Inside a plant mister's nozzle, this piece ends the spout and sets the water spinning. Zero is the spout's end face, forward positive, mm. The spout is brass tube, 5.9 outside and 4.9 inside.

The removable nozzle cap screws over the piece. Its rear edge is at 2.4. Its thread is 7.45 over 6.45, pitch 1.25, in three short arcs from 2.85 on. A cone in it narrows from 5.8 at 5.2 to 4.2 at 6.6, and a 4.2 bore follows to a flat floor at 10.5, with a 0.5 orifice in the middle. The floor must come to rest on this piece. A stock O-ring, 3.5 x 1.2, seals behind the cone, squeezed to 0.95.

Water comes at 0.3 MPa, proof 0.5 MPa, which pushes the cap off with 13 N. Users remove the cap to clean it. Volume: 200,000 a year.

The cap's floor is plain, so the swirl has to be cut into the face that meets it. A post, 3.7 mm across at its foot, ends in a 1.7 mm chamber fed by two tangential grooves, 0.6 mm wide and deep. Their 0.72 mm² is over three times the orifice's area, so the orifice sets the flow.

Water comes up a 2.2 mm bore, leaves by two 1.3 mm ports and runs along flats on the post. The ports open ahead of the O-ring, which sits on the round foot of the post against a flat face.

It is moulded in ABS along its axis. One piece of steel forms the seal's face, post and grooves, so no parting line crosses the seal. Two splits form the outside thread, 7.3 mm across, and the 9.7 mm flange, and carry the port pins. A 4.8 x 7 mm plug is bonded into the tube, whose end meets a shoulder.

The part in FreeCAD (millimetres):

```python
"""Nozzle stem. Bonded into the spout. Water leaves by the ports, runs along the post's flats, and is spun by two tangential grooves in its end.

Z runs forward from the flange's front face, which lies 2.2 ahead of the brief's zero, the spout's end face."""

import FreeCAD as App
import Part
from FreeCAD import Vector
from math import radians, tan

DRAFT_ANGLE = 0.6
DRAFT = tan(radians(DRAFT_ANGLE))
PLAY = 0.1  # on diameter, in cemented seats
GAP = 0.2  # by which the bore stops short of the ports' front edge
EDGE = 0.4  # lead-ins and broken edges
SPOUT_D = 5.9
SPOUT_WALL = 0.5
FLANGE_D, FLANGE_T, FLARE_L = 9.7, 0.6, 2.2
STEM_L, STEM_BORE, PORT_W, PORT_Z = 7, 2.2, 1.3, 4.2
NOSE_D, NOSE_L, NOSE_THREAD_D, NOSE_THREAD_Z = 6.3, 2.6, 7.3, 0.7
NOSE_PITCH = 1.25
NOSE_CREST = 0.25
NOSE_FLANK = 30
NOSE_TURNS = 1.15
POST_D, POST_FLATS, POST_BORE, SWIRL_ROOM, SWIRL_GROOVE = 3.7, 2.8, 4.2, 1.7, 0.6
NOZZLE_L = 9.5
NOZZLE_WALL = 1.2
POST_END = NOZZLE_L - NOZZLE_WALL
NOSE_FORM = (NOSE_PITCH, NOSE_CREST, NOSE_FLANK)


def section(*points):
    """A closed outline in the XZ plane."""
    corners = [Vector(x, 0, z) for x, z in points]
    return Part.makePolygon(corners + corners[:1])


def revolved(*points):
    """Revolves (radius, height) points, closed to the axis at both ends, about Z."""
    ends = [(0, z) for r, z in (points[-1], points[0])]
    return Part.Face(section(*points, *ends)).revolve(Vector(0, 0, 0), Vector(0, 0, 1), 360)


def wall(d, start, end):
    """The two ends of a drafted round wall, d across at start, that narrows toward end."""
    return [(d / 2, start), (d / 2 - DRAFT * abs(end - start), end)]


def thread(root_d, crest_d, form, z, turns):
    """A right-hand thread rib, outside or inside, from height z; it is sunk into its wall, and its crest has draft."""
    pitch, crest, flank = form
    root, tip = root_d / 2 + (0.05 if root_d > crest_d else -0.05), crest_d / 2
    foot = crest / 2 + tan(radians(flank)) * abs(tip - root)
    helix = Part.makeHelix(pitch, pitch * turns, root)
    helix.translate(Vector(0, 0, z))
    rib = section((root, z - foot), (tip + 0.01, z - crest / 2), (tip - 0.01, z + crest / 2), (root, z + foot))
    return Part.Wire(helix).makePipeShell([rib], True, True)


plug, end = (SPOUT_D - PLAY) / 2 - SPOUT_WALL, -FLARE_L - STEM_L
stem = revolved(
    (plug - EDGE / 2, end), (plug, end + EDGE), (plug, -FLARE_L), (SPOUT_D / 2, -FLARE_L), (FLANGE_D / 2, -FLANGE_T), (FLANGE_D / 2, 0),
    (NOSE_D / 2, 0), (NOSE_D / 2, NOSE_L), *wall(POST_D, NOSE_L, POST_END),
)

bore = revolved(*wall(STEM_BORE, end, PORT_Z + PORT_W - GAP))
ports = Part.makeBox(PORT_W, POST_BORE, PORT_W, Vector(-PORT_W / 2, -POST_BORE / 2, PORT_Z))

flat_y, outer_y = POST_FLATS / 2, POST_FLATS / 2 + POST_D
flat = Part.Face(Part.makePolygon([
    Vector(-POST_D / 2, flat_y, PORT_Z),
    Vector(-POST_D / 2, outer_y, PORT_Z),
    Vector(-POST_D / 2, outer_y, POST_END),
    Vector(-POST_D / 2, flat_y - DRAFT * (POST_END - PORT_Z), POST_END),
    Vector(-POST_D / 2, flat_y, PORT_Z),
])).extrude(Vector(POST_D, 0, 0))
opposite_flat = flat.rotated(Vector(0, 0, 0), Vector(0, 0, 1), 180)

groove_x, groove_z = SWIRL_ROOM / 2 - 0.02 - SWIRL_GROOVE, POST_END - SWIRL_GROOVE
groove = Part.makeBox(SWIRL_GROOVE, POST_D / 2, SWIRL_GROOVE, Vector(groove_x, 0, groove_z))
opposite_groove = groove.rotated(Vector(0, 0, 0), Vector(0, 0, 1), 180)
room = Part.makeCylinder(SWIRL_ROOM / 2, SWIRL_GROOVE, Vector(0, 0, groove_z))
swirl = room.fuse(groove).fuse(opposite_groove).removeSplitter()

stem = stem.cut(bore).cut(ports).cut(flat).cut(opposite_flat).cut(swirl).removeSplitter()
result = stem.fuse(thread(NOSE_D, NOSE_THREAD_D, NOSE_FORM, NOSE_THREAD_Z, NOSE_TURNS))
Part.show(result)
```
